Fitters and inspectors identify a length of busway by the rating data on its top face. Design the blank that carries this data.

- It sits on a smooth, flat face of cast epoxy, 109 mm wide between rounded edges, and must not run onto those edges.
- The data field is 90 × 50 mm, its long side along the busway.
- The face reaches about 65 °C in service and may be damp or flooded.
- It must stay on for the life of the busway, with no holes made in the epoxy, which is the insulation.
- It has to stand out against a tan background.
- 2,000 a year.

With no holes allowed, the label has to be stuck on. White polyester film with an adhesive back suits the damp and the 65 °C face, and shows up against tan. A metal plate would put a conductor on the insulation for no gain.

The blank is 105 × 60 mm. That leaves a margin of 7.5 mm at the ends of the data field and 5 mm along its sides, and fits easily on the 109 mm flat. The film is 0.2 mm thick, so little edge stands up to catch. Corners are rounded R1, because a sharp corner is the first place to peel.

Die cutting from roll makes the whole outline in one stroke, and a plain rounded rectangle needs only a simple cutting rule.

The part in build123d (millimetres):

```python
"""Rating label."""

from build123d import *

FILM_T = 0.2
LABEL_L = 105
LABEL_W = 60
LABEL_R = 1

with BuildPart() as label:
    with BuildSketch():
        RectangleRounded(LABEL_L, LABEL_W, LABEL_R)
    extrude(amount=FILM_T)

result = label.part
```
